This link joins the shoulder and elbow of a 10 kg robot arm. The two joint axes are parallel, 710 mm apart, and both joints enter from the same side.

Sideways datum: the end face of the shoulder.
- Shoulder joint: barrel 152 diameter. The drive's fixed housing, 135 diameter, stands out 23.5 mm, with screw heads 6 mm higher on a 120 circle. Its output turns with this link and stands out 36.5 mm, 109 diameter, with sixteen M6 threads on a 97 circle and a 4 mm dowel. Peak torque 840 N m.
- Elbow joint: end face 8 mm nearer to this link, barrel 128 diameter. The fixed housing, 110 diameter, stands out 29.5 mm, with screw heads 5 mm higher on a 100 circle. The output stands out 40.5 mm, 90 diameter, with sixteen M5 threads on an 82.8 circle and a 4 mm dowel. Peak 400 N m.
- A 1 mm gap at each joint; face seals run on this link's ends.
- The forearm, 116 diameter, swings past; its axis is 122 mm behind the datum.
- A clamp for a 104 mm tube, 100 long, sits 390 mm above the lower axis.
- Cables run inside. One is an earth wire, whose lug is held to this link by an M4 screw. Screws must be reachable with a straight driver.
- IP67; 100 a year.

Both joints bolt on from one side, so the link is a long C: a tube with a short leg at each end. It is hollow for the cables and curved, so I sand cast it in A356 round one core and machine the two ends and the cover faces.

The tube's axis lies 90 mm from the shoulder's face, which leaves 90 mm between this barrel and the passing forearm. It tapers from 152 mm to a straight 104 mm waist, 120 mm long, where the clamp goes. With a 6 mm wall the full 840 N m makes 840,000 / 42,800 = 20 MPa there; the opened corners need a load test.

Inside each leg is a flange, 10 mm thick at the shoulder and 8 mm at the elbow, that the screws pass through into the drive. Their heads are inside the link, so each corner is cut away opposite its flange, on a plane 25° off the tube's axis. A driver goes straight in, and a cover on four M4 screws closes the hole.

CAD program (CadQuery, mm):

```python
"""Upper arm. The origin is where the tube's axis meets the shoulder joint's axis. x points to the shoulder, whose end face (the datum) lies at x = 90.5; y points up to the elbow."""

import math
import cadquery as cq

UPPER_ARM = 710
ARM_OFFSET = 212
SEAM = 1
RIM = 8
STOCK = 2
SADDLE_R = 52
EARTH_M = 4
WALL = 6
ROWS = [(-UPPER_ARM - 90, 64), (-UPPER_ARM, 64), (-590, 58), (-450, SADDLE_R), (-330, SADDLE_R), (-140, 62), (0, 76), (90, 76)]
COVER = (25, 12, 0.55)
COVER_M = 4
PITCH = {4: 0.7}
CLEAR = {5: 5.5, 6: 6.6}
HEAD = {5: 8.5, 6: 10}
LINKS, PIN = 16, 4  # screws and dowel of each output flange
# height of the axis, direction of the dowel, barrel's radius, x of the flange's face, proud, m, out, sensor, grip
PORTS = {
    "J2": (0, cq.Vector(0, 0, 1), 76, ARM_OFFSET - 122 - 36, 36, 6, 48.5, 54.5, 10),
    "J3": (UPPER_ARM, cq.Vector(0, 1, 0), 64, ARM_OFFSET - 130 - 40, 40, 5, 41.4, 45.2, 8),
}
X, Z = cq.Vector(1, 0, 0), cq.Vector(0, 0, 1)


def radius_at(rows, s):
    """The radius at s, on a curve that passes through the rows and never overshoots them."""
    rates = [(b[1] - a[1]) / (b[0] - a[0]) for a, b in zip(rows, rows[1:])]
    slopes = [0, *(2 * p * q / (p + q) if p * q > 0 else 0 for p, q in zip(rates, rates[1:])), 0]
    for (s0, r0), (s1, r1), p, q in zip(rows, rows[1:], slopes, slopes[1:]):
        if s0 <= s <= s1:
            t, h = (s - s0) / (s1 - s0), s1 - s0
            return r0 + (r1 - r0) * t * t * (3 - 2 * t) + h * t * (1 - t) * ((1 - t) * p - t * q)
    return rows[0 if s < rows[0][0] else -1][1]


def hoop(ball, r, s, end=None):
    """The section at s from a corner of radius ball. Sections lean toward the mitre as they near it: the outer side closes as a sphere, the inner as a blended crease.
    end: the y of a second corner, mirrored."""
    far, points = abs(s), []
    lean, fill = max(1 - far / (3 * ball), 0) ** 2, max(1 - far / (0.6 * ball), 0) ** 2 * ball / 16
    for k in range(11):
        side, z = r * math.cos(k * math.pi / 10), r * math.sin(k * math.pi / 10)
        if side > 0:
            side += fill * side / r
        elif far + side * lean < 0:
            side = -(math.sqrt(side**2 * (1 + lean**2) - far**2) + far * lean) / (1 + lean**2)
        x, y = (far + side * lean, side) if s > 0 else (side, far + side * lean)
        points.append((x, y if end is None else end - y, z))
    step = r * math.pi / 10
    return cq.Wire.assembleEdges([
        cq.Edge.makeSpline(
            [cq.Vector(x, y, way * z) for x, y, z in points][::way],
            tangents=[Z * (way * step / pace), Z * (-way * step / pace)],
            parameters=[pace * k for k in range(11)],
            scale=False,
        )
        for way, pace in ((1, 1), (-1, 2))
    ])


def stations(ball, end):
    out = [ball / 8]
    while out[-1] < end:
        out.append(out[-1] + ball / 4 * (1 + min(max(out[-1] / ball - 2, 0) * 0.4, 1)))
    return out


def skin(wall=0):
    """The link's body, or the room under a wall of that thickness; it runs on past the seams."""
    def radius(s):
        return radius_at(ROWS, s) - wall

    ball, top = radius_at(ROWS, 0), radius_at(ROWS, -UPPER_ARM)
    low = stations(ball, UPPER_ARM / 2)
    hoops = [hoop(ball, radius(s), s) for s in stations(ball, 3 * ball)[::-1]]
    hoops += [hoop(ball, radius(-s), -s) for s in low]
    hoops += [hoop(top, radius(s - UPPER_ARM), -s, UPPER_ARM) for s in stations(top, UPPER_ARM / 2)[::-1] if UPPER_ARM - s > low[-1] + top / 4]
    hoops += [hoop(top, top - wall, s, UPPER_ARM) for s in stations(top, 3 * top)]
    return cq.Workplane(obj=cq.Solid.makeLoft(hoops))


def covers():
    """For each corner of the link, the plane on which its cover lies, and the places of the cover's four screws on it."""
    out = []
    slant, offset, spread = COVER
    c, s = math.cos(math.radians(slant)), math.sin(math.radians(slant))
    for y0, way in [(0, 1), (UPPER_ARM, -1)]:
        normal, ball = cq.Vector(-c, -s * way, 0), radius_at(ROWS, -y0)
        plane, points = cq.Plane(cq.Vector(0, y0, 0) + normal * offset, Z, normal), []
        far = (spread * ball * c - offset) / s
        for r, leg in ((radius_at(ROWS, -y0 + way * ball / 2), "x"), (radius_at(ROWS, -y0 - way * (far + ball / 3)), "y")):
            side = spread * r
            x, y = ((side * s - offset) / c, -side) if leg == "x" else (-side, (side * c - offset) / s)
            height = math.sqrt((r - COVER_M - 4.5) ** 2 - side**2)
            for z in (-height, height):
                local = plane.toLocalCoords(cq.Vector(x, y0 + way * y, z))
                points.append((local.x, local.y))
        out.append((plane, points))
    return out


def link_bore(out, m):
    return round(out - HEAD[m] / 2 - 1)


def ring_solid(y, side, profile):
    """Revolves a profile (x, r) about a joint's axis."""
    plane = cq.Plane(cq.Vector(0, y, 0), X, X.cross(side))
    return cq.Workplane(plane).polyline(profile).close().revolve(360, (0, 0, 0), (1, 0, 0))


# The hollow that the sand core leaves: the room, less rims, rings and the bosses for the covers' screws.
room = skin(WALL)
for y, side, r, face, proud, m, out, sensor, grip in PORTS.values():
    seam, bore, inner, blend = face + proud, link_bore(out, m) - STOCK, r - WALL - 3, WALL + 2
    back, front = face - grip - STOCK, face + 2
    rim = [(seam + 8, r - RIM - STOCK), (seam + 8, r - 1), (seam - 18, r - 1), (seam - 8, r - RIM - STOCK)]
    ring = [(back, bore), (back, inner), (back - blend, r - 1), (front + blend, r - 1), (front, inner), (front, bore)]
    room = room.cut(ring_solid(y, side, rim)).cut(ring_solid(y, side, ring))

boss = (
    cq.Workplane("XY", origin=(0, 0, -3 * COVER_M - 3))
    .circle(COVER_M + 2.5)
    .extrude(3 * COVER_M + 9)
    .faces("<Z")
    .edges()
    .chamfer(2)
)
for plane, points in covers():
    for x, y in points:
        room = room.cut(cq.Workplane(obj=boss.val().moved(cq.Location(plane) * cq.Location((x, y, 0)))))

casting = skin().cut(room)

# ends of the barrels
for y, side, r, face, proud, m, out, sensor, grip in PORTS.values():
    mouth = cq.Plane(cq.Vector(face + proud - SEAM / 2, y, 0), side, X)
    casting = casting.cut(cq.Workplane(mouth).circle(r + 25).extrude(260))

# flats for the covers
for plane, _ in covers():
    casting = casting.cut(cq.Workplane(plane).rect(500, 500).extrude(250))

for joint, (y, side, r, face, proud, m, out, sensor, grip) in PORTS.items():
    # The round cuts at a port, as (radius, from, to) in depth below the casting's end; the last is the spot face behind its flange.
    mouth = cq.Plane(cq.Vector(face + proud - SEAM / 2, y, 0), side, X)
    depth = proud - SEAM / 2
    for radius, start, end in [
        (r - RIM, 0, 16),
        (sensor, depth - 3, depth),
        (link_bore(out, m), depth, depth + grip + 3),
        (out + HEAD[m] / 2 + 1, depth + grip, depth + grip + 4),
    ]:
        casting = casting.cut(cq.Workplane(mouth).workplane(offset=-start).circle(radius).extrude(start - end))

    flange = cq.Plane(cq.Vector(face, y, 0), side, X)
    casting = (
        casting.copyWorkplane(cq.Workplane(flange))
        .polarArray(out, 180 / LINKS, 360, LINKS)
        .hole(CLEAR[m], grip)
        .pushPoints([(out, 0)])
        .hole(PIN, grip)
    )
    # The upper arm has one earth screw, at its lower end, opposite the dowel.
    if joint != "J3":
        casting = casting.pushPoints([(0.5 - out, 0)]).hole(EARTH_M, grip)

# tapped holes for the covers' screws
for plane, points in covers():
    casting = (
        casting.copyWorkplane(cq.Workplane(plane))
        .pushPoints(points)
        .cboreHole(COVER_M - PITCH[COVER_M], COVER_M, 2 * COVER_M, 2 * COVER_M + 2 * PITCH[COVER_M])
    )

result = casting
```
